- Stiffens each end of a robot's top cover, where people lean a hand.
- The cover is 3 mm vacuum-formed ABS, with a round opening for a turntable.
- Datum: the opening's centre; x toward the end in question, in mm.
- The cover's underside is flat from radius 396 out to radius 507, and to y ±389 at the sides. Beyond that it curves down.
- The flat's outer corners are rounded to about 140 at the front end, and are much sharper at the rear.
- Lamps lie under the front end, 16 mm below the flat.
- It must not show from outside.
- One at each end: 4,000 a year.

A hand bends the cover between its outer edge and the opening. A second layer bonded underneath doubles the thickness to 6 mm, which makes it 2³ = 8 times as stiff there. It is ABS like the cover, so the two cement well and expand alike.

The piece is a flat crescent, laser-cut from 3 mm sheet, which needs no tool. It runs from radius 398 to 501, so it stays 2 mm inside the flat at the opening and about 6 at the outer edge, and lies fully on the bond.

Its corners follow the front end's large radius. The rear end has more room, so the same piece fits both ends.

The crescent stops at x 180, where it has narrowed to 28 mm, and its tips are rounded to 5. The lamps stay about 13 mm below it.

CAD program (FreeCAD, mm):

```python
"""Doubler. A crescent under each end of the top cover, which bears a leaning hand."""

import math

import FreeCAD as App
import Part
from FreeCAD import Vector

WIDTH = 830
WALL = 3
END_R, SIDE_Y = 527, WIDTH / 2 - 2 * WALL  # outside of the robot's wall, over which the cover's edge laps: radius of its ends, and half its width
FRONT_CORNER = 160
OPENING_R = 390
DOUBLER_INSET = 26
DOUBLER_TIP = 180
TIP_R = 5  # rounding of the crescent's tips


def arc(centre, r, start, end):
    """An arc in the XY plane, counterclockwise between two angles in radians."""
    return Part.ArcOfCircle(Part.Circle(centre, Vector(0, 0, 1), r), start, end).toShape()


outer_r = END_R - DOUBLER_INSET
inner_r = OPENING_R + 8
side_y = SIDE_Y - DOUBLER_INSET
corner_r = FRONT_CORNER - DOUBLER_INSET

# centres of the roundings on the +y side
corner_y = side_y - corner_r
corner = Vector(math.sqrt((outer_r - corner_r) ** 2 - corner_y ** 2), corner_y, 0)
tip_x = DOUBLER_TIP + TIP_R
tip_outer = Vector(tip_x, side_y - TIP_R, 0)
tip_inner = Vector(tip_x, math.sqrt((inner_r + TIP_R) ** 2 - tip_x ** 2), 0)

# angles at which the end and the opening run into their roundings
outer_angle = math.atan2(corner.y, corner.x)
inner_angle = math.atan2(tip_inner.y, tip_inner.x)

# from the end to the opening
side = [
    arc(corner, corner_r, outer_angle, math.pi / 2),
    Part.LineSegment(Vector(corner.x, side_y, 0), Vector(tip_x, side_y, 0)).toShape(),
    arc(tip_outer, TIP_R, math.pi / 2, math.pi),
    Part.LineSegment(Vector(DOUBLER_TIP, tip_outer.y, 0), Vector(DOUBLER_TIP, tip_inner.y, 0)).toShape(),
    arc(tip_inner, TIP_R, math.pi, math.pi + inner_angle),
]
other_side = [e.mirror(Vector(0, 0, 0), Vector(0, 1, 0)) for e in reversed(side)]

end = arc(Vector(0, 0, 0), outer_r, -outer_angle, outer_angle)
opening = arc(Vector(0, 0, 0), inner_r, -inner_angle, inner_angle)
outline = Part.Wire([end] + side + [opening] + other_side)

doubler = Part.Face(outline).extrude(Vector(0, 0, WALL))

result = doubler
Part.show(result)
```
